Turning at up to 900 rpm, this screw drives a small laboratory stage with 40 N of thrust both ways; it runs greased and is held at one end only. Measured along its axis from the face that meets the first bearing, positive toward the motor, a bearing pair of 4 mm bore occupies 0 to 8, with inner rings of 5.6 mm outer diameter, outer rings of 5.9 mm bore and R0.1 corners; an M4 x 0.5 locknut, 4.2 long, follows, and a coupling of 3 mm bore grips from 12.5 to 18.5 with an M2 set screw at 14.3. The nut's thread is Tr 5 x 1 with a 4 mm minor diameter and sweeps from -32 to -7. The motor gives 0.03 N m, and 500 screws are needed a year.

Thread and bearing journal must run true to each other. I turn the journal first in stainless steel 303, then cut the thread held on that journal and a centre. The steel cuts cleanly and needs no plating in a dry room.

The Tr 5 x 1 thread runs from -40 to -6.5, so the nut never leaves it. A groove of 3.4 mm lets the tool run out and is the thinnest place of the overhang. As a free column of 40 mm it buckles at about 1,950 N.

A 5.4 mm collar bears on the inner ring and clears the outer one. The undercut beside it, 3.8 mm in diameter, takes away the tool's radius, so the ring seats on its face. The drive end is 2.99 mm, with a flat 5.5 mm long that runs 0.3 mm past the set screw. At 0.03 N m even the 2.4 mm round that the flat leaves whole would see only about 11 MPa in torsion.

The part in CadQuery (millimetres):

```python
"""Lead screw. Its z counts from the free tip toward the motor, so the face that meets the first bearing is at z = 40.
Names that end in _X are places along the stage, where that face is at 8."""

from math import radians, tan
import cadquery as cq

LEAD_IN = 0.3
RELIEF_W, RELIEF_DEPTH = 1.1, 0.4  # thread reliefs
MOTOR_X = 42.5
BLOCK_X = 7
SEAT_DEPTH = 9
BEARING_BORE = 4
BEARING_W = 4
STACK_X = BLOCK_X + SEAT_DEPTH
BEARINGS_X = [STACK_X - k * BEARING_W for k in (2, 1)]
COUPLING_X = MOTOR_X - 22
HUB_L = 6
HUB_BORE = 3
TIP_X, SCREW_D, TIP_CHAMFER = -32, 5, 0.8
LEAD, FLANK_ANGLE, CREST_GAP, GROOVE_TIP = 1, 15, 0.25, 0.235
SCREW_ROOT_D = SCREW_D - LEAD - 2 * CREST_GAP
THREAD_L, RUNOUT_D, RUNOUT_W, COLLAR_D = 33.5, 3.4, 1.5, 5.4
COLLAR_END, JOURNAL_END, LOCK_THREAD_END = BEARINGS_X[0] - TIP_X, STACK_X - TIP_X - RELIEF_W - 0.2, COUPLING_X - TIP_X
COLLAR_RELIEF_D = BEARING_BORE - 0.2  # undercut at the collar: the R0.1 corner of the bearing clears it, and the ring seats on its face
SCREW_L = LOCK_THREAD_END + HUB_L
DRIVE_END_D, DRIVE_FLAT, DRIVE_FLAT_L = HUB_BORE - 0.01, 1.2, 5.5  # the flat runs on past the coupling's set screw
CENTRE_D, CENTRE_DEPTH = 1, 0.9  # centre holes in both ends


def half_section(points):
    """The section of a turned piece from its corners, as (diameter, z)."""
    return cq.Workplane("XZ").polyline([(d / 2, z) for d, z in points]).close()


def thread_groove(root_d, open_d):
    """One right-hand turn of a trapezoidal groove that opens from root_d toward open_d."""
    mouth = GROOVE_TIP + abs(open_d - root_d) * tan(radians(FLANK_ANGLE))
    section = half_section([(root_d, -GROOVE_TIP / 2), (open_d, -mouth / 2), (open_d, mouth / 2), (root_d, GROOVE_TIP / 2)])
    path = cq.Wire.makeHelix(LEAD, LEAD, root_d / 2)
    return section.sweep(path, isFrenet=True)


SCREW_PROFILE = [
    (SCREW_D - 2 * TIP_CHAMFER, 0), (SCREW_D, TIP_CHAMFER), (SCREW_D, THREAD_L), (RUNOUT_D, THREAD_L), (RUNOUT_D, THREAD_L + RUNOUT_W),
    (COLLAR_D, THREAD_L + RUNOUT_W), (COLLAR_D, COLLAR_END), (COLLAR_RELIEF_D, COLLAR_END),
    (COLLAR_RELIEF_D, COLLAR_END + RELIEF_W), (BEARING_BORE, COLLAR_END + RELIEF_W), (BEARING_BORE, JOURNAL_END),
    (BEARING_BORE - 2 * RELIEF_DEPTH, JOURNAL_END), (BEARING_BORE - 2 * RELIEF_DEPTH, JOURNAL_END + RELIEF_W),
    (BEARING_BORE, JOURNAL_END + RELIEF_W), (BEARING_BORE, LOCK_THREAD_END - LEAD_IN), (BEARING_BORE - 2 * LEAD_IN, LOCK_THREAD_END),
    (DRIVE_END_D, LOCK_THREAD_END), (DRIVE_END_D, SCREW_L - LEAD_IN), (DRIVE_END_D - 2 * LEAD_IN, SCREW_L),
]

groove = thread_groove(SCREW_ROOT_D, SCREW_D + 0.2)
screw = half_section(
    [(0, CENTRE_DEPTH), (CENTRE_D, 0), *SCREW_PROFILE, (CENTRE_D, SCREW_L), (0, SCREW_L - CENTRE_DEPTH)]
).revolve(360, (0, 0, 0), (0, 1, 0))
for turn in range(-1, int(THREAD_L / LEAD) + 1):
    screw = screw.cut(groove.translate((0, 0, turn * LEAD)))
flat = (
    cq.Workplane("XY")
    .box(DRIVE_END_D, DRIVE_END_D, DRIVE_FLAT_L, centered=(False, True, False))
    .translate((-DRIVE_FLAT - DRIVE_END_D, 0, SCREW_L - DRIVE_FLAT_L))
)
screw = screw.cut(flat)

result = screw
```
